Between the upright ribs of a melting furnace's side walls, level stiffeners shall divide the 8 mm plate into smaller bays and keep the ribs from tipping sideways. For this size the ribs stand 380 mm apart, face to face, and are 75 mm deep, and the stiffener must stay within that depth. Its worst load is a leak in the lining that puts 360 mm of liquid aluminium (2,360 kg/m³) against the plate; the whole furnace has a weight limit, and 220 pieces a year are needed.

The piece is a strut between two ribs and a stiffener for the plate behind it. Rectangular tube in S235, 70 x 25 x 2 mm, sawn square to 380 mm, does both and needs no other work.

Its 70 mm side stands out from the wall, where depth counts, and ends 5 mm short of the ribs' edges, which leaves a ledge for the weld. Being nearly as deep as the rib, it holds the rib over most of its depth, so the rib can't tip.

Strength is easily met. The leaked metal pushes with 1.5 N per mm of wall, 570 N on this length; if one rail took it all, the bending would be 27 N·m, or under 5 MPa.

That is why the section is hollow. The tube weighs 1.1 kg, and a solid bar of the same outline 5.2 kg. The ends are only stitch-welded, so air can escape and no vent hole is drilled.

The model, in build123d:

```python
"""Middle rail."""

from build123d import *

RIB_T = 10
RAIL_W = 70
RAIL_H = 25
RAIL_T = 2
RAIL_R = 3
RIB_Y = (40, 395, 750, 1140, 1530, 1990, 2450, 2875)


def hollow_section(w, h, wall, r, length, plane=Plane.YZ):
    """Rectangular tube, about the plane's normal."""
    with BuildPart() as part:
        with BuildSketch(plane):
            RectangleRounded(w, h, r)
            RectangleRounded(w - 2 * wall, h - 2 * wall, r - wall, mode=Mode.SUBTRACT)
        extrude(amount=length)
    return part.part


def rail(first, second):
    """The level rib between two upright ones."""
    return hollow_section(RAIL_W, RAIL_H, RAIL_T, RAIL_R, second - first - RIB_T)


result = rail(*RIB_Y[2:4])
```
